- Outer half of a robot's 32 mm nose wheel. It joins the wheel to its axle.
- Distances are in mm outward from the face of the inner half, on which this piece seats.
- Inner half: twelve studs, 4.88 across and 1.7 high, on an 8 grid of 4 x 4 without its corners.
- Axle: cross-shaped, 4.7 across its tips, ends 3.4 beyond the face. This piece must hold it by friction.
- Outside, a cap 16 across presses onto one central stud, into a socket 4.85 wide and 2.0 deep.
- It rolls on smooth floors with up to 1 N on the rim, and skids sideways in turns.
- Two a year. The shop's parts scatter by about 0.1, so tight fits are finished by hand.

Everything here depends on one centre: rim, stud grip and axle seat. I print the dish flat in PA12, so that all three are drawn as circles about it.

The rim is 32 mm across and 2.4 mm high, its outer edge rounded to 0.4 mm for the sideways skid. Inside, it is opened to 30.0 mm and touches the eight outer studs. An 8 mm tube at the centre is scalloped by four 4.7 mm sockets and grips the inner four.

The same tube holds the axle in a round seat 4.5 mm across, which ends 3.5 mm from the inner half's face. That is 0.2 mm tight on the axle's tips, half of it for the hand to take off, and the axle ends just short of the floor. A round seat needs no lining up with the cross.

From the rim a wall domes up to 4.6 mm, thickening from 0.9 mm at the rim to 2 mm beside the tube, and carries a hollow stud for the cap. This single stud is all that holds the cap, so it gets the most care in hand fitting.

The hand can only take material off, so each tight fit is printed with 0.1 mm to spare, the cap's stud at 4.98 mm. Printed at their finished sizes, a scatter of 0.1 mm the wrong way would use up the axle seat's whole grip, and leave the cap's stud 0.07 mm loose and the grip on the inner half's studs 0.02 mm loose. Each is eased by hand to fit: the seat to about 4.6 mm, the cap's stud to 4.88 mm, the four sockets to 4.8 mm and the rim's opening to 30.1 mm. A fit that scatters 0.1 mm the wrong way comes out at that size and needs no easing.

The part in FreeCAD (millimetres):

```python
"""Nose dish. Its rim and tube grip the inner half's studs; the tube also grips the axle."""

import math
import FreeCAD as App
import Part
from FreeCAD import Vector

M = 8.0  # stud pitch
TIGHT = 0.08  # interference of a stud in its socket, on the diameter
EASING = 0.1  # left on the diameter of each tight fit, for the hand to take off
SOCKET_D = 4.8  # toy-brick stud socket
GRIP_D = SOCKET_D - EASING  # the sockets and the rim, as printed
STUD_D, STUD_H = SOCKET_D + TIGHT + EASING, 1.7  # the cap's stud, as printed
BAR_HOLE = 3.12
LEAD = 0.3  # taken off the sockets' depth, to keep them clear of the wall
EDGE = 0.15  # edge break of the stud
NOSE_D = 32.0
NOSE_DISH_H = 4.6
NOSE_RIM = 2.4
NOSE_WALL, NOSE_EDGE = 2.0, 0.4
NOSE_SEAT_D, NOSE_SEAT_H = 4.6 - EASING, 3.5  # a nose dish's seat on the axle's end


def polyline(*points):
    """The edges through (radius, z) points."""
    return Part.makePolygon([Vector(r, 0, z) for r, z in points]).Edges


def turned(edges):
    """A solid of revolution about Z from the edges of a closed profile."""
    face = Part.Face(Part.Wire(edges))
    return face.revolve(Vector(0, 0, 0), Vector(0, 0, 1), 360)


def stud():
    r, bore = STUD_D / 2, BAR_HOLE / 2
    return turned(polyline((bore, 0), (r, 0), (r, STUD_H - EDGE), (r - EDGE, STUD_H), (bore, STUD_H), (bore, 0)))


def dome(radius, height, rim, wall, flat, inner_rim, inner_height):
    """A dish, convex side up: its rim on z = 0, a flat of radius flat on top."""
    return turned(
        polyline((inner_rim, inner_height), (inner_rim, 0), (radius, 0), (radius, rim))
        + [crown_arc(radius, rim, flat, height)]
        + polyline((flat, height), (0, height), (0, height - wall), (flat, height - wall))
        + [crown_arc(inner_rim, inner_height, flat, height - wall)]
    )


def crown(outer, inner, rise):
    """Radius of the sphere that rises so much between two circles."""
    return math.hypot(outer, (outer**2 - inner**2 - rise**2) / (2 * rise))


def crown_arc(outer, low, inner, high):
    """The arc of a sphere centred on Z, from its outer circle up to its inner one."""
    radius = crown(outer, inner, high - low)
    centre = low - math.sqrt(radius**2 - outer**2)
    middle = (outer + inner) / 2
    return Part.Arc(
        Vector(outer, 0, low),
        Vector(middle, 0, centre + math.sqrt(radius**2 - middle**2)),
        Vector(inner, 0, high),
    ).toShape()


p = dome(NOSE_D / 2, NOSE_DISH_H, NOSE_RIM, NOSE_WALL, 3.4, math.hypot(1.5 * M, M / 2) + GRIP_D / 2, STUD_H + 0.05)
rim_edges = [
    e for e in p.Edges
    if isinstance(e.Curve, Part.Circle)
    and abs(e.Curve.Radius - NOSE_D / 2) < 0.01
    and abs(e.CenterOfMass.z - NOSE_RIM) < 0.01
]
p = p.makeFillet(NOSE_EDGE, rim_edges)
p = p.fuse(Part.makeCylinder(M / 2, NOSE_DISH_H - 1.2, Vector(0, 0, 0.7)))
for x in (-M / 2, M / 2):
    for y in (-M / 2, M / 2):
        p = p.cut(Part.makeCylinder(GRIP_D / 2, NOSE_DISH_H - NOSE_WALL - LEAD, Vector(x, y, 0)))
p = p.cut(Part.makeCylinder(NOSE_SEAT_D / 2, NOSE_SEAT_H))
p = p.fuse(stud().translated(Vector(0, 0, NOSE_DISH_H))).removeSplitter()
p = p.cut(Part.makeCylinder(BAR_HOLE / 2, 2 * M, Vector(0, 0, -M)))

result = p
Part.show(result)
```
